Needed: the cross member that carries a small air cylinder between the two side plates of a carriage.

- The side plates stand 44 mm apart and are 25 mm high. Each sends in two M3 screws, 4.5 and 20.5 mm above the underside, which enter 6 mm.
- The cylinder has an M12 × 1 nose, 15 mm long, held by a nut 6 mm high. Its axis lies 12.5 mm above the underside and 9 mm from the middle, toward the far plate.
- The piston rod pushes with 85 N at 4 bar, and the mount takes the reaction along the cylinder's axis, about once a minute, day and night.
- The air is damp and slightly alkaline.
- Yearly need: 100.

The nose decides the thickness. It is 15 mm long and the nut takes 6 mm, so an 8 mm plate leaves 1 mm of thread showing. Eight millimetres also gives the M3 edge threads 2.5 mm of wall on each side.

The block fills the space between the side plates, 44 × 25 mm, and so sets their distance. The nose passes through a 12.2 mm hole. The edge holes are 8 mm deep to the full diameter and stop about 2 mm short of it.

As a beam between the plates, it sees 85 × 31 × 13 / 44 = 779 N·mm at the hole. The section left there, 12.8 × 8 mm, carries that at 5.7 MPa, low enough for endless cycling in 6061.

It is milled from one face with the nose hole, and the edge holes follow in a jig. Anodising covers it.

The model, in CadQuery:

```python
"""Cylinder mount."""

import cadquery as cq

SIDE_H = 25
SIDE_GAP = 44
SIDE_IN = SIDE_GAP / 2
SCREW_ROWS = (4.5, 20.5)
MOUNT_T = 8
CYLINDER_Y, CYLINDER_Z = 9, SIDE_H / 2
NOSE_D = 12
PITCH = {3: 0.5, 4: 0.7, 5: 0.8, 6: 1}
DRILL_POINT = 0.3


def blind(m, screw):
    """A blind thread for a screw that enters so far."""
    d = m - PITCH[m]
    depth = screw + 4 * PITCH[m]
    tap_depth = screw + 2 * PITCH[m]
    return (
        cq.Workplane("XY")
        .polyline(
            [
                (0, 0),
                (m / 2, 0),
                (m / 2, tap_depth),
                (d / 2, tap_depth),
                (d / 2, depth),
                (0, depth + DRILL_POINT * d),
            ]
        )
        .close()
        .revolve(360, (0, 0, 0), (0, 1, 0))
    )


mount = (
    cq.Workplane("YZ")
    .moveTo(0, SIDE_H / 2)
    .rect(SIDE_GAP, SIDE_H)
    .moveTo(CYLINDER_Y, CYLINDER_Z)
    .circle((NOSE_D + 0.2) / 2)
    .extrude(MOUNT_T)
)

for z in SCREW_ROWS:
    hole = blind(3, 6).translate((MOUNT_T / 2, -SIDE_IN, z))
    mount = mount.cut(hole).cut(hole.mirror("XZ"))

result = mount
```
